The upper band of a robot's bumper is a curved ABS skin, 4 mm thick and 98 mm high, with an inner radius of 224 mm over 82.5 degrees each way. Kicks of 400 N hit it, and alone it is too limp. It also leaves an open gap behind its top edge. The part wanted here stiffens that edge and closes the gap. Above it, 3 mm higher than the skin's top, ends the robot's fixed nose shell; measured from the skin's centre, the shell's inner face is 200 mm away at the front and 217 mm at the sides. The bumper slides 15 mm back beneath the shell and swivels 2.5 degrees. Two upright braces, 10 mm thick, support the part at 45 degrees to each side. Needed: 200 a year.

A flat ring segment, set level inside the skin's top edge, does both jobs. Against a kick the bare band has a second moment of area of 98 x 4³ / 12 = 523 mm⁴. A 34 mm wide ledge of the same 4 mm sheet adds 4 x 34³ / 12 = 13 100 mm⁴, about 25 times as much, because it is loaded on edge.

Its outer radius of 224 mm fits the skin. The inner radius of 190 mm lies 10 mm inside the shell's inner face at the front, so the gap is closed at rest, and sliding back only moves the ledge further under. Lying flush with the skin's top, it passes 3 mm below the shell.

It ends at 80 degrees, a little short of the skin's ends. Being flat, it is only routed from ABS sheet, as a laser would melt the edge and give off poisonous fumes, and it is cemented to skin and braces of the same plastic.

The part in OpenSCAD (millimetres):

```openscad
// Bumper ledge.

$fn = 360;

BUMPER_R = 228;
BUMPER_T = 4;
LEDGE_R = 190;
LEDGE_ARC = 80;

// Part of a ring, about the direction 'facing'.
module sector(inner, outer, half_angle, height, facing = 0) {
    rotate([0, 0, facing - half_angle])
        rotate_extrude(angle = 2 * half_angle)
            translate([inner, 0])
                square([outer - inner, height]);
}

// slides in under the nose shell
sector(LEDGE_R, BUMPER_R - BUMPER_T, LEDGE_ARC, BUMPER_T, 180);
```
